A hand-steered truck's control head is a two-part housing, split along the axis of a 20 mm grip bar; design the half that carries the circuit board. Measured from the bar toward the arm, the board, 84 × 62 mm with holes 76 × 54 mm apart, is centred at 26 mm, and the other half's two screws, 4.2 mm tapping, come in at 30 mm, 38 mm either side of the middle. Throttles turn on the bar from 52 mm either side, with leads entering at 18 mm; a push switch with a hexagonal stem, 18 mm over corners, sits on the far end, 28 mm beyond the bar, and two 5 mm cables leave toward the arm, whose cast opening, 60 × 30 mm with rounded corners, begins at 95 mm and must keep the head from turning on the bar. Hands lean on it all day; 200 a year.

It needs bosses, passages and a comfortable skin in one piece, which suits moulding. PA6-GF30 takes tapping screws and knocks well. At this volume the tool must be simple, so every passage for bar, leads, cables and switch stem is half a hole in the rim. The mould then opens straight, without slides.

The wall is 3 mm, the depth 34 mm and the outside draft 2°. The body is 104 mm wide, just clear of the throttles, with two wings and a neck. The neck, 50 × 26 mm over both halves, reaches 22 mm into the arm's opening. At 14 mm deep in each half, its rounded edges would all but touch the opening's corners, which leaves nothing for the casting's tolerance. So it is 13 mm deep, which gives about 1 mm there and lets the head turn on the bar by only about half a degree either way. The other half's designer is asked to make its neck 13 mm deep too. Four 6 mm bosses end 22.5 mm from the split, so the 1.6 mm board leaves nearly 11 mm above the grip bar for its parts; their 2.3 mm pilots take 2.9 mm screws. Two 8.5 mm bosses reach the split and take the housing screws in tapered 3.4 mm pilots. The hexagonal notch keeps the switch from turning.

The model, in FreeCAD:

```python
"""Tiller head front. X runs from the arm toward the push switch, with the grip bar's axis at x = 720; the split is at z = 0 and the outside of the floor at z = 34."""

import math
import FreeCAD as App
import Part
from FreeCAD import Vector

SIDES = (-1, 1)
GRIP_X = 720
GRIP_BAR = 20
POD_LOW, POD_TOP, POD_HALF, POD_DEPTH, POD_WALL, POD_DRAFT, NECK_LOW = 630, 748, 52, 34, 3, 2, 603
POD_LOBES = [([(628, 70, 200), (634, 148, 100), (647, 185, 5), (659, 181, 5), (650, 148, 60), (650, 92, 30), (692, 45, 10)], 22, 4.5),
             ([(POD_LOW, POD_HALF, 14), (POD_TOP, POD_HALF, 14)], POD_DEPTH, 11),
             ([(NECK_LOW, 25, 10), (POD_LOW + 30, 25, 10)], 13, 9)]  # wings, pod and neck: half outline, depth, edge radius; the neck clears the corners of the arm's opening by 1
POD_BLEND, NECK_HOLE, THROTTLE_LEAD_D = (1.5, 3.5), 10, 6  # where the lobes meet, on the skin and in the hollow; ways for the leads
POD_SCREWS, POD_BOSS, PIN_DRAFT, PILOT, BELLY_STEM = [(690, side * 38) for side in SIDES], 8.5, 0.6, {2.9: 2.3, 4.2: 3.4}, 9
TILLER_BOARD_PITCH = (76, 54)
TILLER_BOARD_X = 694
TILLER_BOARD_Z = 22.5
BOARD_BOSS = 6
THROTTLE_LEAD_X = 702


def tan(angle):
    return math.tan(math.radians(angle))


def grid_of(dx, dy, about=(0, 0)):
    """Two or four places, dx and dy apart."""
    return sorted({(about[0] + i * dx / 2, about[1] + j * dy / 2) for i in SIDES for j in SIDES})


def outline(corners, inset, z):
    """The wire of a counterclockwise polygon at height z, moved inward by inset; the third number rounds that corner."""
    arcs = []
    for before, here, after in zip(corners[-1:] + corners[:-1], corners, corners[1:] + corners[:1]):
        corner, r = Vector(here[0], here[1], z), here[2]
        along = (corner - Vector(before[0], before[1], z)).normalize()
        onward = (Vector(after[0], after[1], z) - corner).normalize()
        turn = along.getAngle(onward)
        side = 1 if along.cross(onward).z > 0 else -1  # -1 at a hollow corner
        inward = Vector(-along.y, along.x, 0) * side
        centre = corner - along * (r * math.tan(turn / 2)) + inward * r
        radius = r - side * inset
        circle = Part.Circle(centre, Vector(0, 0, side), radius)
        first = circle.parameter(centre - inward * radius)
        arcs.append(Part.ArcOfCircle(circle, first, first + turn))
    edges = []
    for arc, following in zip(arcs, arcs[1:] + arcs[:1]):
        edges += [arc.toShape(), Part.LineSegment(arc.EndPoint, following.StartPoint).toShape()]
    return Part.Wire(edges)


def creases(shape, back, low):
    """The sharp edges of a cover's body, without those of its back and its underside."""
    sharp = []
    for edge in shape.Edges:
        if edge.Degenerated:
            continue
        middle = edge.valueAt(edge.getParameterByLength(edge.Length / 2))
        if middle.x < back - 0.5 and middle.z > low + 0.5:
            n = [face.normalAt(*face.Surface.parameter(middle)) for face in shape.ancestorsOfType(edge, Part.Face)]
            if n[0].dot(n[-1]) < 0.99:
                sharp.append(edge)
    return sharp


def pod_form(inset):
    """One half of the tiller head as a full body, inset under its skin."""
    form = None
    for half, depth, edge in POD_LOBES:
        corners = [(x, -y, r) for x, y, r in half] + half[::-1]
        top = depth - inset
        lobe = Part.makeLoft([outline(corners, inset, 0),
                              outline(corners, inset + top * tan(POD_DRAFT), top)], True, True)
        lobe = lobe.makeFillet(edge - inset, [e for e in lobe.Edges if e.CenterOfMass.z > top - 0.01])
        form = lobe if form is None else form.fuse(lobe).removeSplitter()
    return form.makeFillet(POD_BLEND[bool(inset)], creases(form, POD_TOP, 0))


def pod_bosses(places, d, low):
    """Drafted bosses that hang from the floor of a head shell."""
    height = POD_DEPTH - POD_WALL / 2 - low
    return [Part.makeCone(d / 2, d / 2 + height * tan(PIN_DRAFT), height, Vector(x, y, low)) for x, y in places]


def cored_holes(d, mouth, end, places):
    """Holes that narrow from their mouth by a core pin's draft."""
    depth = abs(end - mouth)
    return [Part.makeCone(d / 2, d / 2 - depth * tan(PIN_DRAFT), depth, Vector(x, y, mouth), Vector(0, 0, end - mouth))
            for x, y in places]


def pod_notches(past=1):
    """What the cables, the grip bar, the throttles' leads and the belly switch take out of the rim; each runs on so far past the skin."""
    start, across = -POD_HALF - past, 2 * (POD_HALF + past)
    neck = Part.makeCylinder(NECK_HOLE / 2, POD_LOW - NECK_LOW + past, Vector(NECK_LOW - past, 0, 0), Vector(1, 0, 0))
    grip = Part.makeCylinder((GRIP_BAR + 0.2) / 2, across, Vector(GRIP_X, start, 0), Vector(0, 1, 0))
    leads = Part.makeCylinder(THROTTLE_LEAD_D / 2, across, Vector(THROTTLE_LEAD_X, start, 0), Vector(0, 1, 0))
    r = BELLY_STEM + 0.1
    points = [Vector(POD_TOP + past, r * math.cos(math.radians(a)), r * math.sin(math.radians(a))) for a in range(0, 360, 60)]
    belly = Part.Face(Part.makePolygon(points + points[:1])).extrude(Vector(-2 * POD_WALL - past, 0, 0))
    return [neck, grip, leads, belly]


def pod_shell():
    shell = pod_form(0).cut(pod_form(POD_WALL))
    shell = shell.fuse(pod_bosses(POD_SCREWS, POD_BOSS, 0))
    return shell.cut(pod_notches())


floor, seats = POD_DEPTH - POD_WALL, grid_of(*TILLER_BOARD_PITCH, (TILLER_BOARD_X, 0))
front = pod_shell().fuse(pod_bosses(seats, BOARD_BOSS, TILLER_BOARD_Z))
front = front.cut([Part.makeCylinder(PILOT[2.9] / 2, floor, Vector(x, y, 0)) for x, y in seats])
front = front.cut(cored_holes(PILOT[4.2], 0, floor, POD_SCREWS))

result = front
Part.show(result)
```
